A syringe plunger lies level and has to drive two upright 5 mm dowels, 15 mm apart, that work a gripper. This plate joins them. It lies on the plunger's level rib; the plunger also has an upright rib 1 mm thick, and a head 14 mm across and 1.5 mm thick. The head's outer face is 9 mm behind the line of the dowels. The push is 20 N, or 45 N in a shove, and the pull is 7 N. Side walls 42 mm apart limit the width. The dowels are glued into another plate on top of this one, which must drop onto the plunger from above and be held there by a small elastic band. Annual quantity: 20,000.

The plunger's own shape makes the joint. A T-shaped slot, 1.8 mm wide, takes the head in its crossbar and the upright rib in its stem, so the plate drives both ways without drilling the plunger. The crossbar is 15.8 mm long for the 14 mm head, and leaves 0.3 mm of play along the push.

The plate is 3 mm plywood, routed, 30 mm wide and 35.5 mm long. That leaves 7 mm of wood beside the crossbar and over 6 mm between it and the dowels' 5.1 mm holes.

The stem runs out at the rear. An elastic round the plate and plunger holds them together, and lies in pairs of half-round grooves, 1 mm deep, 9 and 13 mm behind the head's face. The front is rounded about the dowels, with a shallow hollow between.

The part in build123d (millimetres):

```python
"""Syringe link."""

from math import acos, atan2, cos, degrees, dist, radians, sin
from build123d import *

PLY = 3  # sanded to 0.1
GLUE_HOLE = 5.1  # for a glued dowel
HEAD_D = 14
T_SLOT = 1.8  # takes a plunger's head and one of its ribs
PIN_Y = 7.5
SLIDER_W, SLIDER_L, SLIDER_HEAD, SLIDER_LASH, GROOVE_PITCH = 30, 28, 9, 22, 4  # the syringe link, back from its dowels


def along(point, length, angle):
    return (point[0] + length * cos(radians(angle)), point[1] + length * sin(radians(angle)))


def bearing(a, b):
    return degrees(atan2(b[1] - a[1], b[0] - a[0]))


def belt(wheels):
    """The outline that a belt takes anticlockwise round wheels (x, y, r): r < 0 is a hollow, r = 0 a corner."""
    runs = []
    for a, b in zip(wheels, wheels[1:] + wheels[:1]):
        normal = bearing(a, b) - degrees(acos(round((a[2] - b[2]) / dist(a[:2], b[:2]), 12)))
        runs.append((along(a, a[2], normal), along(b, b[2], normal), normal))
    edges = []
    for wheel, (_, start, came), (end, onward, goes) in zip(wheels, runs[-1:] + runs, runs):
        sweep = (goes - came) % 360 - 360 * (wheel[2] < 0)
        if wheel[2]:
            edges.append(Edge.make_three_point_arc(start, along(wheel, wheel[2], came + sweep / 2), end))
        if dist(end, onward) > 1e-6:
            edges.append(Edge.make_line(end, onward))
    return Wire(edges)


def holes(diameter, *places):
    with Locations(*places):
        Circle(diameter / 2, mode=Mode.SUBTRACT)


def t_slot(head, angle, stem):
    """For a plunger whose head has its outer face at head, and which points toward angle."""
    with Locations(Location(along(head, T_SLOT / 2, angle), angle)):
        SlotCenterToCenter(HEAD_D, T_SLOT, rotation=90, mode=Mode.SUBTRACT)
        Rectangle(stem, T_SLOT, align=(Align.MIN, Align.CENTER), mode=Mode.SUBTRACT)


half = SLIDER_W / 2
with BuildPart() as link:
    with BuildSketch():
        add(Face(belt([(0, PIN_Y, half - PIN_Y), (-7.5, 0, -2), (0, -PIN_Y, half - PIN_Y), (SLIDER_L - 2, 2 - half, 2), (SLIDER_L - 2, half - 2, 2)])))
        holes(2, *[(x, y) for x in (SLIDER_LASH - GROOVE_PITCH, SLIDER_LASH) for y in (half, -half)])  # grooves for the elastic
        t_slot((SLIDER_HEAD, 0), 0, SLIDER_L)
        holes(GLUE_HOLE, (0, PIN_Y), (0, -PIN_Y))
    extrude(amount=PLY)

result = link.part
```
